The rod that empties a glass cartridge is thinner than the bung it pushes, so it needs a wider end.

Datum is the rod's front shoulder. The rod is 4.95 mm across and carries a stud 2.53 mm across and 2.3 mm long. The cartridge's mouth is 6.55 mm wide and may lie 0.25 mm off the rod's axis; behind the mouth the bore is 6.85 mm. When drawn back, the end must vanish into a recess 6.5 mm across that reaches 4.5 mm in front of the shoulder.

It pushes with up to 290 N, never pulls, and goes through steam at 134 °C. Make 3,000 a year.

The mouth settles the diameter. At 6 mm there is 0.275 mm a side, just more than the 0.25 mm the cartridge may be off centre. The front edge is rounded 0.5 mm to find its way in and spare the rubber.

Its length of 4.5 mm brings it flush with the front of the recess. The 2.5 mm hole is drilled 3 mm deep, so the stud never bottoms and the thrust goes through the rod's shoulder. About 1 mm of metal remains in front of the drill's point.

The stud is a 0.03 mm press. That is enough, since the load only pushes the two together; a knurl guards it against steam. Nothing rubs hard here, so plain 303, turned and tumbled, will do.

The model, in FreeCAD:

```python
"""Plunger head."""

from math import radians, tan
import FreeCAD as App
import Part
from FreeCAD import Vector

POINT = tan(radians(20))  # depth of a 140 degree drill point, per radius
HEAD_D, HEAD_L, HEAD_HOLE, HEAD_DEPTH = 6, 4.5, 2.5, 3  # it enters a cartridge's mouth of 6.55 that lies 0.25 off centre


def drilled(d, mouth, bottom):
    """A blind hole along X, with the drill's point."""
    way = Vector(1 if bottom > mouth else -1, 0, 0)
    bore = Part.makeCylinder(d / 2, abs(bottom - mouth), Vector(mouth, 0, 0), way)
    point = Part.makeCone(d / 2, 0, d / 2 * POINT, Vector(bottom, 0, 0), way)
    return bore.fuse(point)


def rim(shape, x):
    """The edges that lie in the end face at x."""
    return [e for e in shape.Edges if abs(e.CenterOfMass.x - x) < 1e-4]


head = Part.makeCylinder(HEAD_D / 2, HEAD_L, Vector(0, 0, 0), Vector(-1, 0, 0))
head = head.makeFillet(0.5, rim(head, -HEAD_L))
head = head.makeFillet(0.3, rim(head, 0))
head = head.cut(drilled(HEAD_HOLE, 0, -HEAD_DEPTH))

result = head
Part.show(result)
```
